Datum: centre of the filter, on the sealing face.
- Divides a pressure plenum from a clean plenum and carries a HEPA panel filter, 610 x 610 x 70 mm.
- Filter gasket: a square ring, 576 mm inside and 606 mm outside, which needs a flat, unbroken face.
- Surrounding steel walls: 740 mm apart in x and 1,100 mm in y, centred on the datum. The joint to them must be airtight.
- Four M8 studs stand on the sealing face at x ±295, y -312 and +324.
- A stiffening frame, 625 x 660 mm, is fixed to the back round the air opening.
- Loads: 1.55 kN from the gasket; 250 Pa across the divider.
- Joined and serviced from the filter's side.
- 800 a year.

The gasket needs a continuous flat ring and the walls need something to join to, so the seat is a shallow pan. Its floor is 740 x 1,100 mm with a 570 mm square window. That leaves 3 mm of metal inside the gasket's inner edge.

Four 25 mm flanges turn toward the filter, where a welder can reach them. The corners are relieved for folding, and sealant closes them.

The sheet is 1.5 mm, laser-cut and folded to a 1.5 mm inside radius. The frame behind takes most of the gasket's bending, so the floor needs no beads of its own. The studs are welded on, which avoids four leak paths through the sheet. Galvanised steel suits a closed plenum that is hard to coat.

CAD program (build123d, mm):

```python
"""Filter seat. The back of its floor lies on z = 0, so the sealing face, the brief's datum, is at z = 1.5; the filter lies toward +z."""

from build123d import *

STOUT = 1.5
FLANGE = 25  # height of the flanges, which are welded to the walls


def grown(size, by):
    return size[0] + 2 * by, size[1] + 2 * by


BLOWER_DECK, UPPER_DECK = 590, 1690  # floor and ceiling of the filter bays
BAY = (740, UPPER_DECK - BLOWER_DECK)
HEPA = 610
HEPA_RIM = 20
HEPA_WINDOW = grown((HEPA, HEPA), -HEPA_RIM)
MIDDLE = [(0, 0)]


def folded(path, t, radii):
    """The section of a strip that is folded along path, with the metal on its left; radii: inside, one for all corners or one for each."""
    points = [Vector(p) for p in path]
    ways = [(b - a).normalized() for a, b in zip(points, points[1:])]
    lefts = [Vector(-w.Y, w.X) for w in ways]
    far = [p + (a + b) * (t / (1 + a.dot(b))) for p, a, b in zip(points, lefts[:1] + lefts, lefts + lefts[-1:])]
    turns_left = [a.cross(b).Z > 0 for a, b in zip(ways, ways[1:])]
    radii = radii if isinstance(radii, tuple) else [radii] * len(turns_left)
    with BuildSketch() as section:
        with BuildLine():
            FilletPolyline(points, radius=[r + t * left for r, left in zip(radii, turns_left)])
            FilletPolyline(far, radius=[r + t * (not left) for r, left in zip(radii, turns_left)])
            Line(points[0], far[0])
            Line(points[-1], far[-1])
        make_face()
    return section.sketch


def channel(wide, high, t, r, lip=0):
    path = [(-wide / 2, high), (-wide / 2, 0), (wide / 2, 0), (wide / 2, high)]
    return folded([(lip - wide / 2, high), *path, (wide / 2 - lip, high)] if lip else path, t, r)


def along_x(section, length):
    extrude(Plane.YZ * section, length / 2, both=True)


def along_y(section, length):
    extrude(Plane.XZ * section, length / 2, both=True)


def tray(size, high, t, r):
    """A pan on z = 0 with four flanges and relieved corners."""
    floor = grown(size, -r - t)
    along_y(channel(size[0], high, t, r), floor[1])
    along_x(channel(size[1], high, t, r), floor[0])


def oblongs(size, spots, corner):
    with BuildSketch() as outline:
        with Locations(*spots):
            RectangleRounded(*size, corner) if corner else Rectangle(*size)
    return outline.sketch


def opening(size, spots=MIDDLE, corner=3, on=Plane.XY, reach=5):
    extrude(on * oblongs(size, spots, corner), reach, both=True, mode=Mode.SUBTRACT)


with BuildPart() as seat:
    tray(BAY, FLANGE, STOUT, STOUT)
    opening(HEPA_WINDOW)

result = seat.part
```
